A planet gear in a very small gearhead needs a pin to turn on. Each gearhead has three planets, and the robotic hand it belongs to has three gearheads: 90 pins a year.

Zero is the carrier's rear face.
- Carrier: alloy steel, 2.5 mm thick in front of zero, with a reamed 2.5 mm hole at 5.4 mm from the gearhead's axis. It supports the pin at this end only.
- Planet: 4 mm wide, with an oiled sintered bronze bush of 3 mm bore, running from 0.1 to 4.1 mm behind zero.
- A fixed thrust washer lies 4.2 mm behind zero. The pin must not touch it.

At peak torque each planet pushes its pin sideways with 58 N at mid-width. It turns at up to 1,000 rpm, back and forth. The pin must never creep toward the washer or into the carrier. Greased, indoors.

The pin bears on the bush from 0.1 to 3.7 mm behind zero, where its end chamfer begins. Over that length the bush sees 58 N / (3 x 3.6 mm) = 5.4 MPa, which oiled bronze carries if the pin is hard and smooth. I take 100Cr6, turned, hardened and ground.

The running part is 2.97 mm across, 0.03 mm under the bush, and 4 mm long, so it ends 0.2 mm short of the washer. A 0.3 mm chamfer helps the planet on.

The shank is 2.52 mm for a 0.02 mm press in the carrier's hole, and 2.4 mm long, so it stays just inside the 2.5 mm plate. The step between the two diameters is a shoulder: it sets the depth when the pin is pressed in, and keeps it from going further.

The pin is held at one end only, so it bends most at that step: 58 N x 2.1 mm = 122 Nmm on 1.57 mm³, or 78 MPa. Hardened steel has ample reserve there, and a second carrier plate isn't needed.

The part in build123d (millimetres):

```python
"""Planet pin."""

import math
from build123d import *

PRESS = 0.02
RUN = 0.03
LEAD_IN = 0.3
EDGE = 0.2
BUSH_BORE = 3
PLANET_W = 4
PIN_SHANK_D, PIN_SHANK_L = 2.5, 2.4


def broken(points):
    """Corners (a, b) of an outline; a third number chamfers that corner."""
    out = []
    for k, p in enumerate(points):
        if len(p) == 2:
            out.append(p)
            continue
        for q in (points[k - 1], points[(k + 1) % len(points)]):
            share = p[2] / math.dist(p[:2], q[:2])
            out.append((p[0] + (q[0] - p[0]) * share, p[1] + (q[1] - p[1]) * share))
    return out


def half_section(points):
    """The sketch of a turned piece, from corners (diameter, z, chamfer)."""
    with BuildSketch(Plane.XZ) as sketch:
        Polygon(*broken([(p[0] / 2, *p[1:]) for p in points]), align=None)
    return sketch.sketch


PIN = [(0, PIN_SHANK_L), (PIN_SHANK_D + PRESS, PIN_SHANK_L, EDGE), (PIN_SHANK_D + PRESS, 0), (BUSH_BORE - RUN, 0), (BUSH_BORE - RUN, -PLANET_W, LEAD_IN), (0, -PLANET_W)]
section = PIN

with BuildPart() as piece:
    revolve(half_section(section), Axis.Z)

result = piece.part
```
